- Cover the lower cut edge of a flat aluminium rail worn on the forearm.
- The rail is 29 mm wide and 3 mm thick. Datum: a bolt on its centre line. The edge needs cover from about 10 mm behind the bolt to 75 mm in front of it.
- On the rail's outer face lies another plate. It comes within 4 mm of the covered edge and ends 13 mm in front of the bolt.
- On the inner face, a hand ring's pad slides past along the centre line. It is 19 mm wide.
- No load beyond knocks and rubbing clothes. Sweat and wiping down.
- 20 a year; it stays on the rail for good.

A U-shaped strip that slips over the edge locates itself across the rail and needs only glue. Its slot is open at both ends, so along the rail it is set by hand, with its rear end 12 mm behind the bolt's centre. Printing in nylon powder suits 20 pieces a year and lets the two lips differ along the length.

The strip is 94 mm long with 2.1 mm walls, and its slot leaves 0.1 mm on each face of the 3 mm rail for the adhesive. The outer corners are rounded to 1.8 mm, since clothing rubs there.

The lips reach 4.5 mm over the rail. That brings them to 10 mm from the centre line, while the ring's pad takes up 9.5 mm, so the ring still slides past. On the outer face the lip would run into the neighbouring plate, so it begins only 17 mm in front of the bolt, 4 mm beyond the plate's end. At the far end the same lip is cut aslant.

The part in build123d (millimetres):

```python
"""Rail guard. Covers the rail's lower edge; the hand ring passes it."""

from build123d import *

PLATE = 3
RAIL_W = 29
RAIL_TO = 214.5
GUARD_X, GUARD_LIP, GUARD_WALL = (-12, 82), (17, 4.5), 2.2


def at_height(z):
    return Plane.XY.offset(z)


edge, gap = -RAIL_W / 2, 0.1
with BuildPart() as guard:
    with BuildSketch(Plane.YZ.offset(GUARD_X[0])):
        with Locations((edge - GUARD_WALL, -PLATE - GUARD_WALL)):
            RectangleRounded(GUARD_WALL + GUARD_LIP[1], PLATE + 2 * GUARD_WALL, 1.8, align=Align.MIN)
    extrude(amount=GUARD_X[1] - GUARD_X[0])
    with BuildSketch(Plane.YZ):
        with Locations((edge - gap, -PLATE - gap)):
            Rectangle(RAIL_W, PLATE + 2 * gap, align=Align.MIN)
    extrude(amount=RAIL_TO, both=True, mode=Mode.SUBTRACT)
    with BuildSketch(at_height(-gap)):  # the outer lip keeps clear of the neighbouring plate, and ends aslant
        with Locations((GUARD_LIP[0], edge - gap)):
            Rectangle(40, 20, align=(Align.MAX, Align.MIN))
        Polygon((GUARD_X[1], edge - GUARD_WALL + 0.8), (GUARD_X[1] + 2, edge), (GUARD_X[1], 0), (GUARD_X[1] - 16, 0), align=None)
    extrude(amount=5, mode=Mode.SUBTRACT)

result = guard.part
```
